Between the two towers of a wafer stepper's cabinet, 600 mm apart, a low bay needs a front 87 mm behind the docking face, from 80 mm above the floor, and a lid at 590 mm that runs back to the rear wall at 696 mm. A return-air manifold, 450 x 155 mm outside with three inlets of 122 mm bore, sits on the front, centred 315 mm from the near tower and 277.5 mm above the floor, and feeds a three-sided duct behind it, open toward the front, from 190 to 365 mm. On the lid, 510 mm from the near tower, stands a door switch with an M4 stud and a 4 mm cable, whose face is 26.7 mm behind the stud and must stop 0.3 mm short of the closed door, 680 mm behind the docking face; 120 bays are built a year.

Front and lid meet along a 600 mm edge. I make them from one blank of 2 mm DC01, cut by laser and folded once, so that edge needs no weld and stiffens both faces.

The front also serves as the fourth wall of the return duct. The duct can then stay an open channel, and air enters it straight through the skin.

The air window is 430 x 135 mm, 10 mm inside the manifold's outline all round, which leaves a ledge under its walls for welding. Its 58,000 mm² is well above the three inlets' 3 x 11,700 = 35,100 mm², so it does not throttle them.

The M4 thread for the door switch lies 653 mm behind the docking face: 680 - 653 - 26.7 = 0.3 mm to the door. A 10 mm hole 33 mm in front of it takes the switch's cable down into the bay.

The part in CadQuery (millimetres):

```python
"""Bay skin. Front and lid of the bay between the towers, about the middle of their fold."""

import cadquery as cq

SHEET = 2
DOOR_DEPTH = 20

WIDTH = 1900
CABINET_DEPTH = 700
TOWER = 650
FAR_TOWER = WIDTH - TOWER
SILL = 80
BAY_SETBACK, BAY_TOP = 87, 590
WALL = 2 * SHEET  # face frame and seat frame
BACK = WALL - CABINET_DEPTH
MANIFOLD = (740, 1190, 200, 355)
DOOR_SWITCH, SWITCH_GAP = ((-17.3, 26.7), 16, (0, 18)), 0.3
SWITCH_REACH = DOOR_SWITCH[0][1] + SWITCH_GAP
LAMP_SWITCH = (DOOR_DEPTH + SWITCH_REACH - CABINET_DEPTH, 1160)
LID_EYE = (-620, LAMP_SWITCH[1])

front_end = SILL - BAY_TOP
lid_end = BACK + BAY_SETBACK

# The folded strip; its inside radius is one thickness.
piece = (
    cq.Workplane("XZ")
    .polyline([
        (0, front_end),
        (0, 0),
        (lid_end, 0),
        (lid_end, -SHEET),
        (-SHEET, -SHEET),
        (-SHEET, front_end),
    ])
    .close()
    .extrude((FAR_TOWER - TOWER) / 2, both=True)
)
piece = piece.edges("|Y").edges(cq.selectors.NearestToPointSelector((-SHEET, 0, -SHEET))).fillet(SHEET)
piece = piece.edges("|Y").edges(cq.selectors.NearestToPointSelector((0, 0, 0))).fillet(2 * SHEET)

# Manifold opening in the front
left, right, bottom, top = MANIFOLD[0] + 10, MANIFOLD[1] - 10, MANIFOLD[2] + 10, MANIFOLD[3] - 10
opening = (
    cq.Workplane("YZ")
    .center((left + right - WIDTH) / 2, (bottom + top) / 2 - BAY_TOP)
    .rect(right - left, top - bottom)
    .extrude(-SHEET)
)

# Lamp switch and eye holes in the lid
lid = cq.Workplane("XY", origin=(BAY_SETBACK, -WIDTH / 2, 0))
lamp_hole = lid.pushPoints([LAMP_SWITCH]).circle(4 / 2).extrude(-SHEET)
eye_hole = lid.pushPoints([LID_EYE]).circle(10 / 2).extrude(-SHEET)

result = piece.cut(opening).cut(lamp_hole).cut(eye_hole)
```
